The motor of our plane sits on a carbon tube, 25 mm across, that must be held in the body's frame and come out again for repair. Datum: the tube's axis and its rear end, where it meets a stop on the frame.

Two frame sides, 3 mm thick, stand 20 mm apart. Ahead of the datum their top edge is 12 mm below the axis. M3 bolts cross both sides, 19 mm below the axis, 8 and 26 mm ahead of the datum. You have 40 mm of length, a radius of 16 above the sides, where the wing's flat underside lies, and 28 mm below the axis.

The propeller pulls forward with about 13 N and twists with up to 0.32 N m. Motor and propeller, 0.15 kg, hang 235 mm ahead and see 4 g. Warm air from the speed controller passes through the tube. One per plane, 3,000 a year. No glue on the tube.

Thrust and torque together ask for √(13² + (320 / 12.5)²) = 29 N of grip on the tube's surface. A split clamp gives that without glue, and the two bolts that cross the frame can close it.

- The barrel is 34 mm long with a 2.5 mm wall. The overhung motor's 5.9 N × 218 mm = 1.3 N m about its middle becomes a couple of some 57 N, with the forces two thirds of that length apart.
- A slit of about 2 mm runs through the underside and the lug below it. Bosses on the lug fill the 20 mm between the frame sides, so tightening the bolts draws the sides, the bosses and the slit together. If the barrel acts as a band, 100 N in each bolt gives 0.15 × 2π × 200 = 188 N.
- At the sides' top edge the barrel is 18 mm wide, so it sits between them and rises freely above. Its top, 15 mm above the axis, stays 1 mm under the wing.
- Lead-ins at both ends guide the tube.

Glass-filled nylon is springy enough to close, and stays stiff when warm. It is moulded with draft on bosses, bolt holes and slit.

The model, in CadQuery:

```python
"""Tube socket. The origin lies on the tube's axis at the barrel's mid-length, 17 mm ahead of the datum; y points aft, z up."""

import math
import cadquery as cq

DRAFT = 1  # degrees; bolt holes and slit take 0.6 of it, the tube's bore none
LEAN = math.tan(math.radians(DRAFT))
FRAME_X = 10  # inner faces of the sides
TUBE_D = 25
SOCKET_WALL, SOCKET_SLIT, SOCKET_LUG, BOLT_INSET = 2.5, 2, 11.5, 8
TUBE_SOCKET_L = 34
TUBE_BOLT_Z = -(TUBE_D + SOCKET_LUG) / 2 - 0.75


def socket_slit(bore, length):
    narrow, wide = (SOCKET_SLIT / 2 + way * length * LEAN * 0.3 for way in (-1, 1))
    return (
        cq.Workplane("XY", origin=(0, 0, -bore / 4))
        .polyline([(-narrow, -length / 2), (narrow, -length / 2), (wide, length / 2), (-wide, length / 2)])
        .close()
        .extrude(-bore / 4 - SOCKET_LUG - 2)
    )


bore = TUBE_D
length = TUBE_SOCKET_L
bolt_z = TUBE_BOLT_Z
bolt_y = length / 2 - BOLT_INSET
bolts = [(-bolt_y, bolt_z), (bolt_y, bolt_z)]

low = -bore / 2 - SOCKET_LUG - 0.5
high = -bore / 2 + 1

barrel = cq.Workplane("XZ").circle(bore / 2 + SOCKET_WALL).extrude(length / 2, both=True)
lug = (
    cq.Workplane("YZ")
    .center(0, (low + high) / 2)
    .rect(length - 0.4, high - low)
    .extrude(SOCKET_SLIT / 2 + SOCKET_WALL, both=True, taper=DRAFT)
)
bosses = cq.Workplane("YZ").pushPoints(bolts).circle(4).extrude(FRAME_X, both=True, taper=DRAFT)
# rib up to the barrel
ribs = (
    cq.Workplane("YZ")
    .pushPoints([(y, z + 6) for y, z in bolts])
    .rect(2, 12)
    .extrude(FRAME_X, both=True, taper=DRAFT)
)
bolt_holes = (
    cq.Workplane("YZ")
    .pushPoints(bolts)
    .circle(1.55)
    .extrude(FRAME_X, both=True, taper=-DRAFT * 0.6)
)
# bore with its lead-ins
tube = (
    cq.Workplane("XY")
    .polyline([
        (0, -length / 2),
        (bore / 2 + 0.5, -length / 2),
        (bore / 2, -length / 2 + 0.5),
        (bore / 2, length / 2 - 0.5),
        (bore / 2 + 0.5, length / 2),
        (0, length / 2),
    ])
    .close()
    .revolve(360, (0, 0, 0), (0, 1, 0))
)

result = (
    barrel.union(lug)
    .union(bosses)
    .union(ribs)
    .cut(bolt_holes)
    .cut(socket_slit(bore, length))
    .cut(tube)
)
```
